A lamp's head rolls about its neck, and this part is the fixed half of that joint. Origin on the roll axis, 2 mm out from the neck's end face, where the washer lies on the part; z outward.

The neck is a bar of 10 x 8 mm section, 10 along x and 8 along y, with an M4 thread in its end. On your part lies a nylon washer, 8.4 x 16 x 1 mm, then the turning yoke: 1.5 mm thick, with an 8 mm hole that needs centring. A nylon cup on top has an 8 mm recess, 1.4 mm deep. One M4 screw presses the stack together with 200 N, and that force must reach the yoke.

The yoke has a stop tab, 12 mm wide, lying 12.2 to 13.7 mm from the axis and hanging 3.5 mm below the yoke's underside. In mid-roll it stands on the +y side. Allow at least 120 degrees of roll each way, but never a full turn, as a cord runs past. A hand can twist with 1 N m at the stop. Black, indoors; 20,000 a year.

Socket, disc, stop and spigot in one small piece suggest a die casting: zinc, tumbled and painted black.

A socket of 10.2 x 8.2 mm, 4 mm deep, slips over the neck and keys the part against turning. The disc is 2 mm thick and 22.6 mm across. It carries the washer and passes 0.9 mm inside the yoke's tab.

On one side a lug, 40 degrees wide, reaches out to radius 15.5 and into the tab's path. Half the tab takes 26 degrees, so the roll ends at 180 - 20 - 26 = 134 degrees each way. At the stop, 1 N m is about 77 N on the lug, or 5 MPa of shear at its root.

The spigot is 7.7 mm in diameter and centres the yoke. It stands 3.3 mm high: through washer and yoke, and 0.8 mm into the cup. That is 0.6 mm short of the recess's floor, so the screw squeezes the yoke and not the spigot. The bore is 4.2 mm.

The model, in FreeCAD:

```python
"""Collar. Keyed on the neck, whose end face lies at z = -2; the yoke's washer lies on z = 0, and its tab meets the lug."""

import FreeCAD as App
import Part
from FreeCAD import Vector
from math import cos, radians, sin, tan

BAR = 10
PIVOT_D = 4.2  # M4 pivots
NYLON_T = 1
STEM_H = 8
COLLAR_R, COLLAR_T, SOCKET_L, SOCKET_WALL = 11.3, 2, 4, 2
LUG_R, LUG_ANGLE = 15.5, 20  # roll stop on the collar
SPIGOT_D, SPIGOT_PROUD = 8, 0.8  # the yoke turns on it
YOKE_T = 1.5


def polar(length, angle):
    return Vector(length * cos(radians(angle)), length * sin(radians(angle)), 0)


def socket_outline(inset, z):
    x, y, r = BAR / 2, STEM_H / 2, SOCKET_WALL - inset
    up = Vector(0, 0, 1)
    return Part.Wire([
        Part.makeLine(Vector(-x, -y - r, z), Vector(x, -y - r, z)),
        Part.makeCircle(r, Vector(x, -y, z), up, 270, 360),
        Part.makeLine(Vector(x + r, -y, z), Vector(x + r, y, z)),
        Part.makeCircle(r, Vector(x, y, z), up, 0, 90),
        Part.makeLine(Vector(x, y + r, z), Vector(-x, y + r, z)),
        Part.makeCircle(r, Vector(-x, y, z), up, 90, 180),
        Part.makeLine(Vector(-x - r, y, z), Vector(-x - r, -y, z)),
        Part.makeCircle(r, Vector(-x, -y, z), up, 180, 270),
    ])


def stem_outline(flare, z):
    x, y = (BAR + 0.2) / 2 + flare, (STEM_H + 0.2) / 2 + flare
    return Part.makePolygon([
        Vector(-x, -y, z), Vector(x, -y, z), Vector(x, y, z), Vector(-x, y, z), Vector(-x, -y, z),
    ])


lug_start = polar(LUG_R, -90 - LUG_ANGLE)
lug_end = polar(LUG_R, -90 + LUG_ANGLE)
lug_outline = Part.Wire([
    Part.makeLine(Vector(0, 0, 0), lug_start),
    Part.Arc(lug_start, Vector(0, -LUG_R, 0), lug_end).toShape(),
    Part.makeLine(lug_end, Vector(0, 0, 0)),
])
lug = Part.Face(lug_outline).extrude(Vector(0, 0, -COLLAR_T))

socket = Part.makeLoft(
    [
        socket_outline(0, -COLLAR_T),
        socket_outline(SOCKET_L * tan(radians(1.5)), -COLLAR_T - SOCKET_L),
    ],
    True,
    True,
)

flare = SOCKET_L * tan(radians(3))
stem = Part.makeLoft(
    [stem_outline(0, -COLLAR_T), stem_outline(flare, -COLLAR_T - SOCKET_L)],
    True,
    True,
)

spigot_h = NYLON_T + YOKE_T + SPIGOT_PROUD
spigot = Part.makeCylinder(SPIGOT_D / 2 - 0.15, spigot_h)

# the root of the socket, under the collar
root = App.BoundBox(
    -BAR / 2 - SOCKET_WALL - 0.5, -STEM_H / 2 - SOCKET_WALL - 0.5, -COLLAR_T - 0.5,
    BAR / 2 + SOCKET_WALL + 0.5, STEM_H / 2 + SOCKET_WALL + 0.5, -COLLAR_T + 0.5,
)

collar = Part.makeCylinder(COLLAR_R, COLLAR_T, Vector(0, 0, -COLLAR_T))
collar = collar.fuse(lug).removeSplitter()
collar = collar.fuse(socket).removeSplitter()
collar = collar.makeFillet(0.8, [e for e in collar.Edges if root.isInside(e.BoundBox)])
collar = collar.cut(stem).fuse(spigot)

pivot = Part.makeCylinder(PIVOT_D / 2, COLLAR_T + spigot_h + 2, Vector(0, 0, -COLLAR_T - 1))
collar = collar.cut(pivot).removeSplitter()

result = collar
Part.show(result)
```
